A servo in a robot's elbow turns the forearm through a spur gear pair and a reducer. This is the small wheel on the servo's shaft. Sixty a year.

All lengths run from the servo's flange face:
- Shaft 19 mm in diameter, 35 mm long, with a 6 mm wide key from 8 to 33 mm. The servo's pilot stands 3 mm proud round it.
- The mating wheel has 96 straight teeth of module 1.5 and a 20° pressure angle. Its axis is 90 mm away and its teeth lie between 20 and 38 mm.
- Torque at the pinion peaks at 5.2 N m, both ways. Speed goes up to 3840 rpm.
- The pair runs in grease in a closed room. With the wheel on it, the servo goes in through a 62 mm hole.
- The wheel must not creep along the shaft.

The axes are 90 mm apart, so both pitch radii add up to that: 2 × 90 / 1.5 − 96 = 24 teeth. That makes 36 mm pitch diameter and 39 mm over the tips, which passes the 62 mm hole easily.

The teeth are 20 mm wide and overlap the 18 mm wheel by 1 mm at each end, so a small error in depth costs no contact. The peak force is 5.2 / 0.018 = 289 N, and bending at the tooth root is only about 31 MPa. Wear decides, so the wheel is 42CrMo4 with induction-hardened teeth.

A 32 mm hub, 15 mm long, brings the teeth out to the mating wheel. It starts 4 mm from the flange, 1 mm clear of the pilot. It lies just under the 32.25 mm root circle, so the hob can run out over it.

The bore is ground, with a broached keyway. An M5 set screw through the hub, a quarter turn from the key and set with threadlocker, stops creep.

CAD program (build123d, mm):

```python
"""J4 pinion. z = 0 is the hub's free end, 4 mm from the servo's flange face; z rises away from the servo."""

import math
from collections import namedtuple
from build123d import *

LEAD = 0.6  # lead-in chamfer of bores, spigots and shaft ends
PITCH = {3: 0.5, 4: 0.7, 5: 0.8, 6: 1, 8: 1.25, 10: 1.5, 12: 1.75, 16: 2, 20: 2.5}
TAP_DRILL = {3: 2.5, 4: 3.3, 5: 4.2, 6: 5, 8: 6.8, 10: 8.5, 12: 10.2, 16: 14, 20: 17.5}
FINE_PITCH = {8: 1, 12: 1.5}  # of fine threads; this wheel has none
KEYS = {14: (5, 2.3), 19: (6, 2.8), 20: (6, 2.8), 22: (6, 2.8), 25: (8, 3.3), 35: (10, 3.3), 40: (8, 2.3), 90: (12, 3.3)}  # shaft: key's width, depth in the hub; to DIN 6885 up to 35
DRILL_POINT = 140
Seat = namedtuple("Seat", "at d depth core lift lead", defaults=(0, 0, 0, 0))  # a round face or bore; core: the hole that is there already
Pocket = namedtuple("Pocket", "at w h r depth lift rim", defaults=(0, 0, 0))  # a flat or recess with round corners; rim: only so wide a band holds metal
Bevel = namedtuple("Bevel", "at w h r")  # a chamfer like a lead-in, round the rim of a machined flange or pad
Holes = namedtuple("Holes", "at points d depth kind sink lift port", defaults=("drill", None, 0, 0))  # kind: drill, blind, tap, tap through or ream; port: a fine thread, drilled on through so much wall


def polar(r, angle):
    return r * math.cos(math.radians(angle)), r * math.sin(math.radians(angle))


def radial(r, angle, z):
    """The plane that touches a cylinder about Z."""
    return Plane((*polar(r, angle), z), (0, 0, 1), (*polar(1, angle), 0))


def tapped(at, points, m, depth, through=False):
    return Holes(at, points, m, depth, "tap through" if through else "tap")


def thread_pitch(holes):
    return (FINE_PITCH if holes.port else PITCH).get(holes.d, 0)


def tap_drill(holes):
    return holes.d - FINE_PITCH[holes.d] if holes.port else TAP_DRILL[holes.d]


def drilled_depth(holes):
    """A blind thread is drilled three pitches deeper; a through hole's drill breaks clear."""
    return max(holes.depth + {"tap": 3 * thread_pitch(holes), "tap through": 0.5, "ream": 1}.get(holes.kind, 0), holes.port + 0.5)


def spun(profile):
    """A solid about Z from a closed (radius, z) profile."""
    return Solid.revolve(Face(Wire.make_polygon([(r, 0, z) for r, z in profile])), 360, Axis.Z)


def oblong(w, h, r):
    """A rectangle with round corners; a slot or a circle if they meet."""
    with BuildSketch() as sketch:
        if w == h == 2 * r:
            Circle(r)
        elif 2 * r >= min(w, h):
            SlotOverall(max(w, h), min(w, h), rotation=90 * (h > w))
        else:
            RectangleRounded(w, h, r)
    return sketch.face()


def cutters(cuts):
    """What the tools take away, as solids."""
    solids = []
    for cut in cuts:
        if isinstance(cut, Seat):
            r, c = cut.d / 2, cut.lead
            mouth = [(r, -c), (r + c, 0), (r + c, cut.lift + 0.01)] if c else [(r, cut.lift + 0.01)]
            solids.append(cut.at.location * spun([(0, -cut.depth), (r, -cut.depth), *mouth, (0, cut.lift + 0.01)]))
        elif isinstance(cut, Pocket):
            solids.append(cut.at.location * Pos(0, 0, -cut.depth) * Solid.extrude(oblong(cut.w, cut.h, cut.r), (0, 0, cut.depth + cut.lift + 0.01)))
        elif isinstance(cut, Bevel):
            rim = lambda grow, z: Pos(0, 0, z) * oblong(cut.w + 2 * grow, cut.h + 2 * grow, cut.r + grow)
            solids.append(cut.at.location * (Solid.extrude(rim(0.8, -LEAD - 1), (0, 0, LEAD + 1.5)) - Solid.extrude_taper(rim(2, -LEAD - 2), (0, 0, LEAD + 3), 45)))
        else:
            r, top, floor = cut.d / 2, cut.lift + 0.01, -drilled_depth(cut)
            core = tap_drill(cut) / 2 if cut.kind == "tap" else r
            wall = [(core, floor), (core, -cut.depth), (r, -cut.depth)] if cut.kind == "tap" else [(r, floor)]
            mouth = [(r, -cut.sink[1]), (cut.sink[0] / 2, -cut.sink[1]), (cut.sink[0] / 2, top)] if cut.sink else [(r, top)]
            hole = spun([(0, floor - core / math.tan(math.radians(DRILL_POINT / 2))), *wall, *mouth, (0, top)])
            solids += [cut.at.location * Pos(*p) * hole for p in cut.points]
    return solids


Turned = namedtuple("Turned", "outside inside", defaults=((),))  # steps of (diameter, from z, to z), rising along Z


def stepped(steps, inward):
    """The (radius, z) line along the steps, with every outer edge chamfered."""
    line, way = [], -1 if inward else 1
    for k, (d, z0, z1) in enumerate(steps):
        before = steps[k - 1][0] if k and steps[k - 1][2] == z0 else None
        after = steps[k + 1][0] if k + 1 < len(steps) and steps[k + 1][1] == z1 else None
        line += [(d / 2 - way * LEAD, z0), (d / 2, z0 + LEAD)] if before is None or (d - before) * way > 0 else [(d / 2, z0)]
        line += [(d / 2, z1 - LEAD), (d / 2 - way * LEAD, z1)] if after is None or (d - after) * way > 0 else [(d / 2, z1)]
    return line


def bore_line(piece):
    """The inside of a turned piece from its lower end up; a blind bore ends flat."""
    low, high, line = piece.outside[0][1], piece.outside[-1][2], []
    steps = [(0, low, piece.inside[0][1] if piece.inside else high)] if not piece.inside or piece.inside[0][1] > low else []
    for step in piece.inside:
        steps += [(0, steps[-1][2], step[1]), step] if steps and steps[-1][2] < step[1] else [step]
    steps += [(0, steps[-1][2], high)] if steps[-1][2] < high else []
    for r, z in stepped(steps, True):
        r = 0 if r <= LEAD else r
        line += [(r, z)] if not line or r or line[-1][0] or z in (low, high) or any(z in s[1:] for s in piece.inside) else []
    return [p for k, p in enumerate(line) if p[0] or k in (0, len(line) - 1) or line[k - 1][0] or line[k + 1][0]]


def turned(piece):
    return spun(stepped(piece.outside, False) + bore_line(piece)[::-1])


def keyway(d, z0, z1):
    w, deep = KEYS[d]
    return Solid.make_box(d / 2 + deep, w, z1 - z0, Plane((0, -w / 2, z0)))


Gear = namedtuple("Gear", "module teeth z0 z1 bore hubs set_z set_m")  # hubs: steps below and above the teeth
BACKLASH = 0.06  # of the module, on each wheel


def gear_blank(gear):
    steps = sorted([(gear.module * (gear.teeth + 2), gear.z0, gear.z1), *gear.hubs], key=lambda s: s[1])
    return Turned(steps, [(gear.bore, steps[0][1], steps[-1][2])])


def gear_set_screw(gear):
    hub = next(d for d, z0, z1 in gear.hubs if z0 < gear.set_z < z1)
    return tapped(radial(hub / 2, 90, gear.set_z), [(0, 0)], gear.set_m, (hub - gear.bore) / 2 + 1, True)


def gear_outline(gear):
    """The involute teeth of a 20 degree spur gear; a tooth stands on +X."""
    m, n = gear.module, gear.teeth
    pitch, alpha = m * n / 2, math.radians(20)
    base, root, tip = pitch * math.cos(alpha), pitch - 1.25 * m, pitch + m
    involute = lambda r: math.tan(a := math.acos(min(base / r, 1))) - a
    half = lambda r: math.degrees((math.pi - 2 * BACKLASH) / (2 * n) + involute(pitch) - involute(r))
    start = max(base, root + 0.3 * m)
    foot, edges = half(start) + math.degrees(0.12 * m / root), []
    for k in range(n):
        at = 360 * k / n
        rise, fall = ([polar(r, at + way * half(r)) for r in (start + (tip - start) * (j / 4) ** 1.5 for j in range(5))] for way in (-1, 1))
        edges += [Edge.make_line(polar(root, at - foot), rise[0]), Edge.make_spline([Vector(p) for p in rise]), Edge.make_three_point_arc(rise[-1], polar(tip, at), fall[-1]),
                  Edge.make_spline([Vector(p) for p in fall[::-1]]), Edge.make_line(fall[0], polar(root, at + foot)), Edge.make_line(polar(root, at + foot), polar(root, at + 360 / n - foot))]
    return Face(Wire(edges))


J4_PINION = Gear(1.5, 24, 15, 35, 19, [(32, 0, 15)], 7, 5)
gear = J4_PINION

blank = gear_blank(gear)
root = gear.module * (gear.teeth - 2.5) - 0.1
with BuildPart() as wheel:
    add(turned(blank._replace(outside=[(min(d, root) if z0 == gear.z0 else d, z0, z1) for d, z0, z1 in blank.outside])))
    add(keyway(gear.bore, *blank.inside[0][1:]), mode=Mode.SUBTRACT)
    add(cutters([gear_set_screw(gear)]), mode=Mode.SUBTRACT)
    with BuildSketch(Plane.XY.offset(gear.z0)):
        add(gear_outline(gear))
        Circle(root / 2 - 2 * LEAD, mode=Mode.SUBTRACT)
    extrude(amount=gear.z1 - gear.z0)

result = wheel.part
```
